- Carries the tail of a pusher aircraft behind its pod, and comes off for transport.
- Datum: the mouth of the pod's socket; distances run rearward.
- Socket: 25.1 mm bore, 90 mm deep. A shoulder screw crosses it 18 mm inside the mouth. Its 6 mm shank enters from the left, and its shoulder clamps the right wall over an M4 thread.
- Tail: a plastic sleeve of 25.3 mm bore, from 650 to 750 mm, fixed for good.
- The tailplane pushes up or down with 80 N at 820 mm.
- Propeller tips pass 38 mm above the axis.
- Two 2.5 mm leads run inside to a round plug at the front, 20.8 mm across.
- Outdoors; 50 a year.

Socket and sleeve ask for a 25 mm tube, and the plug for a bore of 21 mm. That leaves a 2 mm wall. I saw it from 7075-T6 tube, 840 mm long, so that it fills both seats.

At the socket's mouth the tail bends it with 80 N × 820 mm = 66 N m. Over 770 mm³ that is 85 MPa, so strength is no problem. Stiffness is the trade-off: the rear end tilts by about 2° at full load. A thicker wall would close the bore on the plug.

The tube's top stays 25 mm under the propeller's tips.

The screw's holes lie 72 mm from the front end, at the sides, where up-and-down bending stresses the tube least. The left one is reamed to 6.03 mm, so the tail can't rattle round the boom's axis. The right one is 4.2 mm: it passes the thread and leaves a wall for the shoulder to clamp.

CAD program (CadQuery, mm):

```python
"""Boom. z runs forward from its rear end, and x to the right; the socket's mouth is at z = 750.
BOOM_SPAN and BOOM_LOCK_Y count forward from a point 82 mm behind that mouth."""

import cadquery as cq

FITTED = 0.03  # a reamed hole is so much wider than a pin that must not rattle in it
BOOM_D, BOOM_WALL, BOOM_SPAN = 25, 2, (-668, 172)
SOCKET_D = 32
BOOM_LOCK_Y = 100
BOOM_PIN = (6, 32)
BOOM_THREAD = (4, 7)


def tube(d, wall, length):
    return cq.Workplane("XY").circle(d / 2).circle(d / 2 - wall).extrude(length)


def lock_holes(z, far):
    """For the boom's screw: reamed on the left, and of the given size on the right."""
    right = cq.Workplane("YZ", origin=(0, 0, z)).circle(far / 2).extrude(SOCKET_D)
    left = cq.Workplane("YZ", origin=(0, 0, z)).circle((BOOM_PIN[0] + FITTED) / 2).extrude(-SOCKET_D)
    return right.union(left)


result = tube(BOOM_D, BOOM_WALL, BOOM_SPAN[1] - BOOM_SPAN[0]).cut(
    lock_holes(BOOM_LOCK_Y - BOOM_SPAN[0], BOOM_THREAD[0] + 0.2)
)
```
